A gripper's round arm, 38.1 mm in diameter, hangs under two plastic cross bars of an underwater vehicle, and one of these parts holds it at each bar. The arm's axis is 22 mm below the bar and 24 mm above the ground on which the vehicle stands. Each bar is 36 mm wide and has two 4.5 mm holes, 26 mm to either side of the axis and 12 mm from the edge that faces the other bar. Jerked out of the water with a full load in the jaws, the front one takes about 100 N downward; both together must also keep the arm from turning under 1 N·m. The arm has to come off with hand tools. Sixty are made a year, for salt water.

Turning is the load to design for, since nothing keys a smooth tube. Half of 1 N·m at a radius of 19 mm is 26 N round the surface; at a friction of 0.2 that takes 130 N of grip, which an M4 screw gives easily. So the ring is slit on one side, and the screw on that side draws the 1.5 mm slit shut while it holds the part to the bar. The ear on the other side is solid.

Two 4.5 mm holes match the bar's, and long M4 screws run right through bar and ears, so the 100 N presses on their nuts and doesn't pull on threads in plastic.

The ring's wall is 3 mm, which leaves 2 mm above the ground. A width of 24 mm spreads the grip along the tube and stays within the bar. Sintered PA12 is tough, doesn't corrode beside an aluminium arm, and costs no mould at 60 a year.

The part in OpenSCAD (millimetres):

```openscad
// Arm collar.

$fn = 96;

PLATE = 10;
BAR_Z = 51;
BAR_UNDER = BAR_Z - PLATE / 2;
CLEAR = 4.5;  // M4
HEAD = 8.6;
CLAMP_WALL = 3;
CLAMP_EAR = 6.5;
CLAMP_GAP = 1.5;
CLAMP_PLAY = 0.1;
ARM_AT = [0, -139, 24];
ARM_D = 38.1;  // 1 1/2 in tube
ARM_CLAMP_W = 24;
ARM_CLAMP_X = 26;

d = ARM_D;
width = ARM_CLAMP_W;
screw_x = ARM_CLAMP_X;
height = BAR_UNDER - ARM_AT[2];
eps = 0.01;

module bore(d, depth) {
    translate([0, 0, -depth])
        cylinder(d = d, h = depth);
}

module profile() {
    difference() {
        union() {
            translate([-screw_x - 5, -CLAMP_EAR])
                square([2 * screw_x + 10, height + CLAMP_EAR]);
            circle(r = d / 2 + CLAMP_WALL);
        }
        // flat top, under the bar
        translate([-d / 2, height])
            square([d, CLAMP_WALL]);
        circle(d = d + CLAMP_PLAY);
        // clamping gap, on one side only
        translate([0, -CLAMP_GAP / 2])
            square([d, CLAMP_GAP]);
    }
}

difference() {
    rotate([90, 0, 0])
        linear_extrude(width, center = true)
            profile();
    for (x = [screw_x, -screw_x]) {
        translate([x, 0, height + eps])
            bore(CLEAR, height + CLAMP_EAR + 2 * eps);
        // room for the screw head below the ear
        translate([x, 0, -CLAMP_EAR])
            bore(HEAD, d);
    }
}
```
